- Holds two vacuum pipes on top of a lifter's boom, near their front ends, where coiled hoses tug at them with up to about 50 N.
- Datum: the boom's top face, on its centreline. The boom is a 90 mm square steel tube with 5 mm walls and 10 mm corner radii.
- Pipes: stainless, 10 mm outside, parallel to the boom, 35 mm each side of centre, with their axes 11 mm above the face. They are pushed in endwise from the rear, and then crimped into a valve at their rear ends, which holds them endwise.
- The boom has two M5 threads, 20 mm each side of centre.
- Room: moving plates pass 30 mm above the face. Nothing may stand out beyond the boom's sides.
- Rain and dust. 200 a year.

Since the pipes go in endwise, the holder can be one closed block with no cap or clips to lose. A piece of 6061 flat bar, sawn off and drilled, does it. It needs no coat and is soft enough not to score the pipes.

The block is 88 mm across, 20 mm high and 15 mm along the boom. The pipe holes are 10.2 mm, so the pipes slide through but hardly rattle. That leaves 3.9 mm of metal above and outside each hole, and the block stays 1 mm inside the boom's sides.

Two 5.5 mm holes take M5 × 25 button-head screws, which use the full 5 mm of the boom's wall. With their heads the height is just under 23 mm, so the moving plates pass with 7 mm to spare.

CAD program (CadQuery, mm):

```python
"""Pipe saddle."""

import cadquery as cq

SIDES = (-1, 1)
CLEAR = {4: 4.5, 5: 5.5, 6: 6.6, 8: 9, 10: 11, 12: 13.5}  # ISO 273 clearance holes
OUTER_TUBE = (90, 90, 5, 10)
BOOM_Z = 160
OUTER_HALF = OUTER_TUBE[0] / 2
BOOM_TOP = BOOM_Z + OUTER_HALF
PIPE_D = 10
PIPE_Y = 35
PIPE_Z = 216
SADDLE = (15, 88, 20)
SADDLE_SCREWS = (-20, 20)


length, width, height = SADDLE

pipes = (
    cq.Workplane("YZ")
    .pushPoints([(s * PIPE_Y, PIPE_Z - BOOM_TOP) for s in SIDES])
    .circle((PIPE_D + 0.2) / 2)
    .extrude(length, both=True)
)

saddle = (
    cq.Workplane("XY")
    .box(length, width, height, centered=(True, True, False))
    .cut(pipes)
    .faces(">Z")
    .workplane(origin=(0, 0, height))
    .pushPoints([(0, y) for y in SADDLE_SCREWS])
    .hole(CLEAR[5])
)

result = saddle
```
